Front and rear hip covers of a robot figure: they fill the V left open above the leg covers. Heights are from the floor; widths and depths from the upright axis, where front and rear halves meet.

- Leg cover: 3 mm wall, glued to this part. Its outside, half width / depth: 144/127 at z 670, 157/135 at 745, 155/131 at 795, 145/121 at 830, 122/100 at 875. It leans in 4° from the parting.
- The leg's upper edge is lowest in the middle, z 681, and rises at 41° to both sides.
- A waist cover lies above, underside at z 850; the stack below it may vary by about 1 mm.
- M3 seam screws pass through at z 745, 13 mm from the parting, on both sides.
- Load: a visitor's knock, 30 N.
- The same part front and rear; 120 a year.

The hip has to look like a body set into the legs, so I follow the leg's own surface, 3.2 mm further in: its 3 mm wall plus 0.2 mm of glue. The outer face is then both the visible one and the glued one. That decides the tool: the 3 mm ABS is vacuum-formed in a hollow mould, which makes the outside exact and leaves the variation in thickness inside.

The shell starts at z 665, which gives a 16 mm glue lap at the V's lowest point and far more at the sides. It ends at 848.5, so a 1.5 mm gap takes up the stack's tolerance under the waist cover.

Two 3.4 mm holes at z 745 pass the seam screws. Both copies get them, so that one part serves front and rear; where they aren't needed, the leg cover hides them.

The model, in CadQuery:

```python
"""Hip shell. Laps inside a leg shell and stands a wall's thickness back from its edge."""

import math
import cadquery as cq

WALL = 3
BOND = 0.2                      # glue line between curved shells
SAWN = 0.08                     # a sawn edge stands this far short of its seam
DRAFT = 4
PAST = 7                        # a half shell's form runs this far past its parting
AROUND = 36                     # points round a section
HIP_Z = 665
HIP_TOP = 850
LEG_ROWS = [(420, 119, 114, 2), (470, 118, 113, 2), (520, 117, 112, 2), (590, 124, 116, 2), (670, 144, 127, 2), (745, 157, 135, 2), (795, 155, 131, 2), (830, 145, 121, 2), (875, 122, 100, 2)]
WAIST_GAP = 1.5
TAB_HEIGHTS = (515, 745)
TAB_SCREW_Y = 13
CLEAR = {3: 3.4, 4: 4.5, 5: 5.5, 6: 6.6, 8: 9}                         # clearance holes


def eased(rows, count):
    """Rows at even steps, on curves that pass through the given ones and never overshoot them."""
    steps = [math.hypot(b[0] - a[0], max(abs(v - u) for u, v in zip(a[1:4], b[1:4]))) for a, b in zip(rows, rows[1:])]
    rates = [[(v - u) / h for u, v in zip(a, b)] for a, b, h in zip(rows, rows[1:], steps)]
    slopes = [rates[0], *([2 * p * q / (p + q) if p * q > 0 else 0 for p, q in zip(a, b)] for a, b in zip(rates, rates[1:])), rates[-1]]
    out = []
    for i in range(count):
        s, k = i * sum(steps) / (count - 1), 0
        while k < len(steps) - 1 and s > steps[k]:
            s, k = s - steps[k], k + 1
        t, h = s / steps[k], steps[k]
        out.append([(1 + 2 * t) * (1 - t) ** 2 * a + t * (1 - t) ** 2 * h * p + t * t * (3 - 2 * t) * b + t * t * (t - 1) * h * q
                    for a, b, p, q in zip(rows[k], rows[k + 1], slopes[k], slopes[k + 1])])
    return out


def lofted(rows, inset=0):
    """A solid through open rows of points that run anticlockwise and rise, its skin moved in by inset. Each row is closed by a line."""
    wires, last, count = [], len(rows) - 1, len(rows[0])
    for i, row in enumerate(rows):
        points = []
        for k, p in enumerate(row):
            along = row[min(k + 1, count - 1)] - row[max(k - 1, 0)]
            out = along.cross(rows[min(i + 1, last)][k] - rows[max(i - 1, 0)][k]).normalized()
            if i in (0, last):      # the ends stay flat
                out = cq.Vector(out.x, out.y, 0) * (1 / max(out.x ** 2 + out.y ** 2, 0.4))
            q = p - out * inset
            points.append(q if 0 < k < count - 1 else cq.Vector(q.x, p.y, q.z))
        curve = cq.Edge.makeSpline(points, parameters=list(range(count)))
        wires.append(cq.Wire.assembleEdges([curve, cq.Edge.makeLine(points[-1], points[0])]))
    return cq.Solid.makeLoft(wires)


def half_section(z, half, depth, full):
    """Half a rounded section toward -y, leaning in from the parting by the draft."""
    over, points = math.asin(PAST / depth), []
    for k in range(AROUND // 2 + 1):
        turn = -over + (math.pi + 2 * over) * k / (AROUND // 2)
        s, c = math.sin(turn), math.cos(turn)
        r = (abs(s) ** full + abs(c) ** full) ** (-1 / full)
        y = -depth * r * s if 0 < k < AROUND // 2 else PAST
        points.append(cq.Vector(-r * c * (half + y * math.tan(math.radians(DRAFT)) * min(1 + y / depth, 1) ** 2), y, z))
    return points


def front_of(z0, z1, half=500):
    """All that lies before the parting of a half shell, within its sawn edges."""
    return (cq.Workplane("XY", origin=(-half, -500, z0 + SAWN))
            .box(2 * half, 500 - SAWN, z1 - z0 - 2 * SAWN, centered=False))


def on_skin(body, start, way):
    """Where a line from start leaves the body, and the skin's normal there."""
    start, way = cq.Vector(*start), cq.Vector(*way)
    inside = cq.Edge.makeLine(start, start + way * 500).intersect(body)
    end = max(inside.Vertices(), key=lambda v: v.Center().dot(way))
    point = end.Center()
    normal = min(body.Faces(), key=lambda f: f.distance(end)).normalAt(point)
    return point, normal if normal.dot(way) > 0 else normal * -1


def leg_body(inset=0):
    return lofted([half_section(*row) for row in eased(LEG_ROWS, 18)], inset)


def tab_seats(z, inset=0):
    """The seam screws' level places on both sides of a leg shell, inset under its skin."""
    body, seats = leg_body(), []
    for side in (1, -1):
        point, normal = on_skin(body, (0, -TAB_SCREW_Y, z), (side, 0, 0))
        level = cq.Plane(origin=point, xDir=(0, 0, 1), normal=(normal.x, normal.y, 0))
        seats.append(cq.Workplane(level).workplane(offset=-inset))
    return seats


result = (
    cq.Workplane(obj=leg_body(WALL + BOND))
    .intersect(front_of(HIP_Z, HIP_TOP - WAIST_GAP))
    .cut(cq.Workplane(obj=leg_body(2 * WALL + BOND)))
)
for seat in tab_seats(TAB_HEIGHTS[1], WALL):      # the leg shell hides them
    result = result.cut(seat.circle(CLEAR[3] / 2).extrude(2 * WALL, both=True))
```
